When a tracked trailer mover turns on the spot, its rubber track tries to walk off the wheels toward the body. This piece turns with the wheel and stops the track's inner edge, taking up to 330 N sideways at a radius of about 57 mm. The belt runs between radii of 52 and 57 mm, with tread blocks out to 66.5 mm. The wheel's hub offers a 60 mm boss, a flat face of 97.4 mm diameter lying 0.5 mm inside the plane of the track's edge, and four M5 screws at 41 mm radius. A fixed steel bar passes 7.5 mm from the track's edge, and below the bar a fixed aluminium lip of the body passes 6.5 mm from it. Grit and water are constant, and 4,800 a year are needed.

The edge of the belt needs a smooth wall that reaches past it. A flat ring 122 mm across stands 4 mm above the belt's outer face and stays 5.5 mm inside the tread, so it does not touch level ground.

I cut it by laser from 5052-H32 sheet, 4 mm thick, and anodise it against grit and water. The track pushes the ring away from the hub's face, so the screws hold it: 330 N × 16 mm, spread over some 40 mm of ring, gives about 50 MPa, well below yield.

The bore is 60.2 mm and centres on the boss. Four 5.5 mm holes are countersunk to 11.2 mm on the side of the fixed bar, so the heads lie flush, and 3 mm remains between ring and bar. The body's lip is the nearer neighbour, 2 mm from the ring.

The model, in build123d:

```python
"""Guide disc."""

from build123d import *

UP = (Align.CENTER, Align.CENTER, Align.MIN)
CLEAR = {3: 3.4, 4: 4.5, 5: 5.5, 6: 6.6, 8: 9, 10: 10.5}  # clearance holes
SUNK = {3: 6.7, 4: 9, 5: 11.2}  # countersinks for ISO 10642
TIE_R = 41
TIE_ANGLES = (45, 135, 225, 315)
DISC_D, DISC_T = 122, 4
HUB_BOSS_D = 60


def tube(d, bore, length):
    with BuildPart() as piece:
        Cylinder(d / 2, length, align=UP)
        Cylinder(bore / 2, length, align=UP, mode=Mode.SUBTRACT)
    return piece.part


with BuildPart() as disc:
    add(tube(DISC_D, HUB_BOSS_D + 0.2, DISC_T))
    with Locations((0, 0, DISC_T)), PolarLocations(TIE_R, 4, TIE_ANGLES[0]):
        CounterSinkHole(CLEAR[5] / 2, SUNK[5] / 2, counter_sink_angle=90)

result = disc.part
```
